A contactor's magnet moves four contact bridges through this slider, 5.5 mm rearward and back. Datum: the armature's front face at rest, on the middle pole, z forward. The armature, 18 mm wide, hangs on a 3 mm pin along x at z = -3.5 and pulls with 25 N.

Poles are at x = -14, 0, 14 and 26.8. Bridges 6.4 mm wide (4.4 on the last), with 0.7 mm ears, rest at z = 16.7 and lift 1.7 mm; their springs reach z = 29. Housing grooves 1.7 to 1.9 mm wide at x = ±12.05 guide the slider, and its front stop is at z = 31. Chamber mouths, between partitions 12.7 mm apart (last 10.3), run from z = 0.5 to 7.8 and are 34.8 mm long in y; arc gas must not pass rearward. Slits at y = 0, 3.4 to 3.8 mm wide, let the slider through the partitions up to z = 23.4. An add-on block hooks in at z = 37 with a T under 8 mm wide. The coupling for it passes the housing's front, z = 31 to 32.8, through an opening 11.6 by 8.1 mm at x = 0; from z = 23 to 32.8 grooves in the partitions on both sides, 3.2 to 3.4 mm wide and 13.2 to 13.4 mm across from bottom to bottom, leave room for ribs on it. A flag in a 7 mm square housing opening at x = 16.5 shows the slider's position behind a cover window at z = 32.8. 500,000 a year.

PBT-GF30 V0 takes up little water, so the shoes keep their play in the grooves. It also resists flame beside the arcs. The part is injection moulded and parted through its 3 mm web, so the bridge windows open to both sides without slides; only the pin holes and a pocket in the coupling need them.

Each main window is 8.2 mm wide, but 6.8 mm over its lowest 3 mm. A bridge passes the wide part with its 7.8 mm ears, then drops and is caught. After a lift of 1.7 mm, 1.3 mm of the narrow part still holds it.

Floors about 0.3 mm clear of the partitions shut off the arc chambers. They lie at z = 6.2 to 7.5 at rest and 0.7 to 2 when closed, so they never leave the partitions. The tower tops form the front stop. The pin hole is 3.2 mm, so the armature can align itself. A T-slot in front takes the add-on block.

The part in build123d (millimetres):

```python
"""Carrier, at rest.

Here x counts from the contactor's middle and z from its mounting face: the brief's datum lies at x = -5.8, y = 0, z = 57.
"""

from types import SimpleNamespace
from build123d import *

WIDTH = 56
WALL, THIN, DRAFT, PLAY = 1.8, 1.2, 0.5, 0.2
EDGE_R = 0.8
BLEND = 0.3
AXIS_X, PITCH, AUX_X = -5.8, 14, 21  # middle pole, magnet and coupling lie on one axis
MAIN_XS = [AXIS_X + i * PITCH for i in (-1, 0, 1)]
BOTH = (1, -1)
PLATE_Z = 7
ROOF_Z = 88
BREAK, OVERTRAVEL = 3.8, 1.7
STROKE = BREAK + OVERTRAVEL
STRIP_Z = 67.5
TIP_H = 1.2
BRIDGE_Z = STRIP_Z + 2 * TIP_H + BREAK
EAR = 0.7
M4 = SimpleNamespace(d=4, pitch=0.7, length=12, head=8, head_h=3.1, neck=3.2, clamp=(11.6, 8), clamp_t=1.2, lip=0.5,
                     collar=1.5, turns=6, stop=9)
M35 = SimpleNamespace(d=3.5, pitch=0.6, length=9, head=7, head_h=2.6, neck=2.8, clamp=(8.4, 7), clamp_t=1, lip=0.4,
                      collar=1.2, turns=5, stop=6.8)
MAIN = SimpleNamespace(bay=12.7, channel=12.7, screw=M4, screw_y=26, end=31.5, pad=11.6, neck=8, strip_t=1.5, tip=6, vent_z=77,
                       bridge=6.4, bridge_t=1.5, peg=3.2, peg_h=0.8, spring=5, wire=0.5, coils=7, free=15.5)
AUX = SimpleNamespace(bay=10.3, channel=9.5, screw=M35, screw_y=21, end=26.5, pad=9.6, neck=6, strip_t=1.2, tip=4, vent_z=69.2,
                      bridge=4.4, bridge_t=0.8, peg=2.8, peg_h=0.45, spring=3.6, wire=0.3, coils=8, free=16)
POLES = [(x, MAIN) for x in MAIN_XS] + [(AUX_X, AUX)]
CELL_Y = 17.4
FLAG_X = 10.7
FLAG = 6.2
FLAG_Z = 89.4
JAW_W, JAW_L, JAW_GAP, JAW_Z, JAW_SLOT, JAW_SLOT_Z = 11.2, 7.7, 4.4, 96.5, 8, (93.6, 95)
RIB_W, WEB_T = 12.8, 3
WEB_Z, TOWER_Y, WINDOW_Z, NARROW_H, POST_H = 80, 4, 86, 3, 1.5
TOWER_PLAY = 0.45
FLOOR_PLAY = 0.3
FLOOR_Z = (63.2, 64.5)
SHROUD_Y, CHEEK_Y, SHOE_X, SHOE_Y = 16, 7, (11.2, 12.9), 18.6
STACK = 18
CORE_H = 22
YOKE = 7
CORE_FLOAT = 0.5
CORE_Z = PLATE_Z + CORE_FLOAT
POLE_Z = CORE_Z + CORE_H
ARMATURE_Z = POLE_Z + STROKE + CORE_H
PIN_D = 3
PIN_UP = 3.5
CUT = Mode.SUBTRACT


def span(size, middle=0):
    return middle - size / 2, middle + size / 2


def side(sign, first, last, middle=0):
    return middle + sign * first, middle + sign * last


def block(x, y, z, mode=Mode.ADD, along="z", r=0, draft=DRAFT):
    """Extrudes a rectangle through the span named by along, narrowing by the draft as it goes."""
    plane, u, v, (start, stop) = {"x": (Plane.YZ, y, z, x), "y": (Plane.ZX, z, x, y), "z": (Plane.XY, x, y, z)}[along]
    with BuildPart(mode=Mode.PRIVATE) as prism:
        with BuildSketch() as outline:
            Rectangle(abs(u[1] - u[0]), abs(v[1] - v[0]))
            if r:
                fillet(outline.vertices(), r)
        extrude(amount=abs(stop - start), taper=draft)
    origin = plane.from_local_coords((sum(u) / 2, sum(v) / 2, start))
    add(Plane(origin, plane.x_dir, plane.z_dir * (stop - start)) * prism.part, mode=mode)


def boss(x, y, d, z, mode=Mode.ADD):
    """Extrudes a circle through the span z, narrowing by the draft as it goes."""
    with BuildPart(mode=Mode.PRIVATE) as cone:
        with BuildSketch():
            Circle(d / 2)
        extrude(amount=abs(z[1] - z[0]), taper=DRAFT)
    add(Plane((x, y, z[0]), z_dir=(0, 0, z[1] - z[0])) * cone.part, mode=mode)


with BuildPart() as carrier:
    # one half, drafted from the parting plane: web, the armature's seat and cheeks, and the shoes that carry its weight
    block((MAIN_XS[0], AUX_X), (0, WEB_T / 2), (ARMATURE_Z, WEB_Z), along="y")
    block(span(MAIN.bay - 2 * TOWER_PLAY, AXIS_X), (0, SHROUD_Y), (ARMATURE_Z, ARMATURE_Z + WALL), along="y")
    for s in BOTH:
        block(side(s, STACK / 2 + PLAY, SHOE_X[1], AXIS_X), (0, CHEEK_Y), (ARMATURE_Z - YOKE, ARMATURE_Z + WALL), along="y")
        block(side(s, *SHOE_X, AXIS_X), (0, SHOE_Y), (ARMATURE_Z - YOKE, ARMATURE_Z), along="y")
    # a tower for each pole: the bridge enters the wide part of its window and drops into the narrow part
    for x, pole in POLES:
        wide = pole.bridge + 2 * (EAR + PLAY)
        block(span(pole.bay - 2 * TOWER_PLAY, x), (0, TOWER_Y), (ARMATURE_Z, ROOF_Z), along="y")
        block(span(wide, x), (TOWER_Y, 0), (BRIDGE_Z + NARROW_H, WINDOW_Z), CUT, "y")
        block(span(pole.bridge + 2 * PLAY, x), (TOWER_Y, 0), (BRIDGE_Z, WINDOW_Z - 1), CUT, "y")
        block(span(wide, x), (TOWER_Y, WALL / 2), (ARMATURE_Z + WALL, BRIDGE_Z - WALL), CUT, "y", EDGE_R)
        # the arc chamber's floor, which stays between the partitions over the whole stroke
        block(span(pole.bay - 2 * FLOOR_PLAY, x), (0, CELL_Y - FLOOR_PLAY), FLOOR_Z, along="y")
    chamfer(carrier.edges().filter_by_position(Axis.Z, WINDOW_Z + 1, ROOF_Z).group_by(Axis.Y)[-1], BLEND)
    # coupling with its ribs and T-slot, and the flag
    block(span(JAW_W, AXIS_X), (0, JAW_L / 2), (ROOF_Z - 1, JAW_Z), along="y", r=BLEND)
    block(span(RIB_W, AXIS_X), (0, WEB_T / 2), (ROOF_Z - 1, JAW_Z), along="y")
    block(span(JAW_SLOT, AXIS_X), (TOWER_Y, 0), JAW_SLOT_Z, CUT, "y")
    block(span(JAW_GAP, AXIS_X), (TOWER_Y, 0), (JAW_SLOT_Z[1] - 1, JAW_Z + 1), CUT, "y")
    block(span(FLAG, FLAG_X), (0, FLAG / 2), (ROOF_Z - 1, FLAG_Z), along="y")
    flag_top = carrier.faces().sort_by_distance((FLAG_X, FLAG / 4, FLAG_Z))[0]
    chamfer(flag_top.edges().sort_by(Axis.Y)[1:], BLEND)
    mirror(about=Plane.XZ)
    block(span(JAW_GAP - PLAY, AXIS_X), span(JAW_L - 2 * THIN), (JAW_SLOT_Z[1], ROOF_Z), CUT)
    for x, pole in POLES:
        boss(x, 0, pole.spring - 2 * pole.wire - PLAY, (WINDOW_Z, WINDOW_Z - POST_H))
    with Locations((AXIS_X, 0, ARMATURE_Z - PIN_UP)):
        Cylinder((PIN_D + PLAY) / 2, WIDTH, rotation=(0, 90, 0), mode=CUT)  # the pin passes freely, even where its own grooves swell it to 3.08

result = carrier.part
```
